Welding hoses cross over a robot's forearm on a raised saddle. This block is the saddle's footing on the arm.

- The forearm is a painted aluminium tube here, 208 mm across. It must not be drilled.
- Two worm-drive bands, 20 mm wide and 94 mm apart, go round tube and block together. The cast tube ends 60 mm from the middle between them, and the wrist's turned steel flange, also 208 mm across, follows it.
- The saddle is 52 mm wide over its outer faces and centred over the tube. A flat steel post is screwed to one of those faces and comes down beside the block.
- The post has holes for two M8 screws, 32 mm apart, 116 mm above the tube's axis.
- The hoses pull with about 100 N in any direction, some 350 mm above the tube's axis.
- Spatter and dust. 10 are needed a year.

Bands can only hold a block that fits the tube, so the underside is an arc of 104.04 mm radius, a hair larger than the tube. It bears over its whole width and doesn't dent the paint.

The block is 52 mm wide, the same as the saddle. The post then lies flat against both, without packing or a bend. It is 118 mm long, which carries both bands with 2 mm to spare at each end, and spreads the hoses' pull along the tube. It ends 1 mm short of the joint. A block of 130 mm would reach 5 mm past the tube's end, on to the wrist's flange, which would lift it off the tube if it stands at all proud of the casting.

The top is flat, 24 mm above the tube's crown. Two M8 threads, 20 mm deep, enter from the side at mid-height and leave sound metal above and below.

The bands turn by about 49° over the two long top edges, so both are rounded to 3 mm. Sharp edges would kink the bands as they are tightened. The steel bands would also bite into the softer aluminium, and slacken as it gives way.

The section is constant, so the block is sawn from aluminium bar, its arc and its two rounded edges are milled straight along it, and the threads are drilled and tapped. Aluminium keeps the forearm light.

The model, in build123d:

```python
"""Saddle shoe."""

import math
from collections import namedtuple
from functools import cache
from build123d import *

SLIP = 0.04
PITCH = {3: 0.5, 4: 0.7, 5: 0.8, 6: 1, 8: 1.25, 10: 1.5, 12: 1.75, 16: 2, 20: 2.5, 24: 3}


def grid(xs, ys):
    return [(x, y) for x in xs for y in ys]


def both(size):
    return -size, size


TUBE_R = 104
WAYS = {"+x": (1, 0, 0), "-x": (-1, 0, 0), "+y": (0, 1, 0), "-y": (0, -1, 0), "+z": (0, 0, 1), "-z": (0, 0, -1)}


def facing(way, x=0, y=0, z=0, turn=0):
    """The plane through x, y, z that looks that way, turned about its normal."""
    across = Vector((0, 1, 0) if "x" in way else (1, 0, 0)).rotate(Axis((0, 0, 0), WAYS[way]), turn)
    return Plane((x, y, z), x_dir=across, z_dir=WAYS[way])


Bore = namedtuple("Bore", "name plane d depth over rough lead at", defaults=(0, 0, 0, 0, [(0, 0)]))
Flat = namedtuple("Flat", "name plane length width radius over at", defaults=([(0, 0)],))
Tapped = namedtuple("Tapped", "name plane at d depth fine", defaults=(0,))      # fine: the pitch, where it isn't the coarse one
DRILL_POINT, TAP_RUNOUT = 140, 3                # degrees; pitches drilled past a thread


def turned(profile):
    """The solid that (radius, z) points sweep about z."""
    with BuildPart() as solid:
        with BuildSketch(Plane.XZ):
            with BuildLine():
                Polyline(*[p for p, before in zip(profile, profile[-1:] + profile[:-1]) if p != before], close=True)
            make_face()
        revolve(axis=Axis.Z)
    return solid.part


def pitch_of(cut):
    return cut.fine or PITCH[cut.d]


def drill_point(d):
    return d / 2 / math.tan(math.radians(DRILL_POINT / 2))


def cutter(cut):
    """What one machined feature takes away."""
    if isinstance(cut, Flat):
        with BuildPart() as flat:
            with BuildSketch():
                if 2 * cut.radius < cut.width:
                    RectangleRounded(cut.length, cut.width, cut.radius)
                else:
                    SlotOverall(cut.length, cut.width)
            extrude(amount=cut.over)
        return flat.part
    r = cut.d / 2
    if isinstance(cut, Bore):
        return turned([(0, -cut.depth), (r, -cut.depth), (r, -cut.lead), (r + cut.lead, 0), (r + cut.lead, cut.over), (0, cut.over)])
    if isinstance(cut, Tapped):
        core, end = cut.d - pitch_of(cut), cut.depth + TAP_RUNOUT * pitch_of(cut)
        return turned([(0, -end - drill_point(core)), (core / 2, -end), (core / 2, -cut.depth), (r, -cut.depth), (r, 0), (0, 0)])
    return turned([(0, -cut.depth - drill_point(cut.d)), (r, -cut.depth), (r, 0), (0, 0)])


def machine(cuts):
    """Cuts the features into the part that is being built."""
    for cut in cuts:
        tool = cutter(cut)
        add([cut.plane * Pos(*at) * tool for at in cut.at], mode=Mode.SUBTRACT)


SADDLE_GAP = 44
SADDLE_T = 4
SHOE, SHOE_TOP, SHOE_SCREWS = (118, SADDLE_GAP + 2 * SADDLE_T), TUBE_R + 24, grid(both(16), [TUBE_R + 12])
SHOE_EDGE_R = 3                                 # on the long top edges, where the bands turn
SADDLE_SHOE_CUTS = [Tapped("post screws", facing("-y", y=-SHOE[1] / 2), SHOE_SCREWS, 8, 20)]


@cache
def make_saddle_shoe():
    """It sits on the forearm's tube, whose axis is x."""
    with BuildPart() as shoe:
        with BuildSketch(Plane.YZ) as outline:
            Rectangle(SHOE[1], SHOE_TOP, align=(Align.CENTER, Align.MIN))
            fillet(outline.vertices().group_by(Axis.Y)[-1], SHOE_EDGE_R)
            Circle(TUBE_R + SLIP, mode=Mode.SUBTRACT)
        extrude(amount=SHOE[0] / 2, both=True)
        machine(SADDLE_SHOE_CUTS)
    return shoe.part


result = make_saddle_shoe()
```
